This corner leg of a kitchen counter stands between a levelling foot that plugs in at 25 mm above the floor and a corner joint that plugs in at 810 mm, both shaped for a 40 mm square bar with one 18 mm rounded outer corner and a 37.6 mm bore, and it carries up to 1,100 N in a damp room. Measured from its inner corner edge, the rear face takes a 1.2 mm end panel centred about 14 mm out and the foot's 4 mm rivet at 27.5 mm, 45 mm up; the outer side face takes the joint's rivet 12.5 mm from the rear face, 790 mm up. Rail cleats sit on the rear face and the door-side face, each on two 3.2 mm rivets 24.8 mm from that edge at heights of 118.3 and 128.3 mm, and two door hinges are riveted to the door-side face 33.5 mm from it at 195, 223, 632 and 660 mm; 300 legs are needed a year.

The load is small: 1,100 N on about 190 mm² of metal is 5.8 MPa. Walls of 1.2 mm are therefore enough, and they give the 37.6 mm bore that both plugs need. I extrude the bar in 6063-T6, saw it to 785 mm, drill it in a jig and anodise it 15 µm against damp.

The end panel sits in a slot 1.6 mm wide and 5.5 mm deep, formed in the extrusion. Its mouth flares to 3.2 mm, so the sheet finds its way in. The door-side face has no slot, because nothing would fill it and it is seen whenever the door is open.

That face stays flat right to its front edge, so the hinge leaves bear fully. All rivet holes go through one wall only: 3.3 mm for the cleats and hinges, 4.2 mm for the two plugs. Nothing needs access from inside the bar.

The part in CadQuery (millimetres):

```python
"""Left front leg, lying along x: the floor is at x = 0 and up is -x.

The inner corner edge lies on the x axis, the front toward +y and the outer side toward +z.
"""

import cadquery as cq

SIDES = (-1, 1)
COUNTER_HEIGHT, LEG_ROOM, LEG_END = 850, 95, 25  # above the floor
BAR, NOSE = 40, 18
WALL = 1.2
SLOT = 1.6
SLOT_DEPTH = 5.5
FLARE = 0.8
TUBE_DEPTH = 25
RIVET_HOLE = 3.3
LARGE_RIVET_HOLE = 4.2
CLEAT_LENGTH = 21
CLEAT_HOLE = 14
CLEAT_PITCH = 10
LOCK_HOLE = 20  # from a bar's end to the rivet through its cleat or tenon
FITTING = 3  # thickness of cleats and hinge leaves
OVERLAP = 6
LEAF = 44
LEAF_INSET = 125
HINGE_WASHER = 1
LEAF_HOLES = (-14, 14)
JAMB_HOLE = 6.5
SILL_Z = LEG_ROOM + BAR
RAIL_Z = COUNTER_HEIGHT - BAR
FRONT_OPENING, FRONT_MID = RAIL_Z - SILL_Z, (RAIL_Z + SILL_Z) / 2
COUNTER_DOOR_HEIGHT = FRONT_OPENING + 2 * OVERLAP
PANEL_SEAT = BAR - TUBE_DEPTH  # from a bar's inner corner to the panel's outer face
Y_SLOT = PANEL_SEAT - SLOT / 2  # in the face y = 0
FACE_MID = BAR - TUBE_DEPTH / 2
CLEAT_SEAT = WALL + CLEAT_HOLE  # from a tube's riveted side to the rivets in its cleat's base
CLEAT_LEVEL = WALL + CLEAT_LENGTH / 2  # from a rail's top to the middle of the cleat that it rests on


def drill(plane, spots, diameter=RIVET_HOLE, height=0):
    """Cutters for holes through the one wall at each spot."""
    return (
        cq.Workplane(plane)
        .workplane(offset=height)
        .pushPoints(spots)
        .circle(diameter / 2)
        .extrude(1.25 * FITTING, both=True)
    )


def pair(pitch, middle=0):
    return [middle + side * pitch / 2 for side in SIDES]


def door_leaves(height):
    return pair(height - 2 * LEAF_INSET)


def frame_leaf_holes(height):
    return [z - LEAF - HINGE_WASHER + hole for z in door_leaves(height) for hole in LEAF_HOLES]


def nosed_bar(start, end, inset=0):
    side = BAR - 2 * inset
    return (
        cq.Workplane("YZ", origin=(start, inset, inset))
        .rect(side, side, centered=False)
        .extrude(end - start)
        .edges(">Y and >Z")
        .fillet(NOSE - inset)
    )


def frame_bar(start, end):
    """Hollow bar with a flared slot for the panel that it holds."""
    length = end - start
    mouth = cq.Workplane("YZ", origin=(start, 0, Y_SLOT))
    lining = mouth.rect(SLOT_DEPTH + WALL, SLOT + 2 * WALL, centered=(False, True)).extrude(length)
    slot = mouth.rect(SLOT_DEPTH, SLOT, centered=(False, True)).extrude(length)
    flare = mouth.polygon(4, SLOT + 2 * FLARE).extrude(length)
    return nosed_bar(start, end).cut(nosed_bar(start, end, WALL)).union(lining).cut(slot).cut(flare)


def make_right_front_leg():
    rests = [(x, BAR - CLEAT_SEAT) for x in pair(CLEAT_PITCH, SILL_Z - CLEAT_LEVEL)]
    leaf_holes = [(FRONT_MID + x, BAR - JAMB_HOLE) for x in frame_leaf_holes(COUNTER_DOOR_HEIGHT)]
    return (
        frame_bar(LEG_END, RAIL_Z)
        # rivets that lock the tenons
        .cut(drill("XZ", [(LEG_END + LOCK_HOLE, FACE_MID)], LARGE_RIVET_HOLE))
        .cut(drill("XY", [(RAIL_Z - LOCK_HOLE, BAR - FACE_MID)], LARGE_RIVET_HOLE, height=BAR))
        # cleats that rails rest on
        .cut(drill("XZ", rests))
        .cut(drill("XY", rests))
        # hinge leaves
        .cut(drill("XY", leaf_holes))
    )


result = make_right_front_leg().mirror("YZ")
```
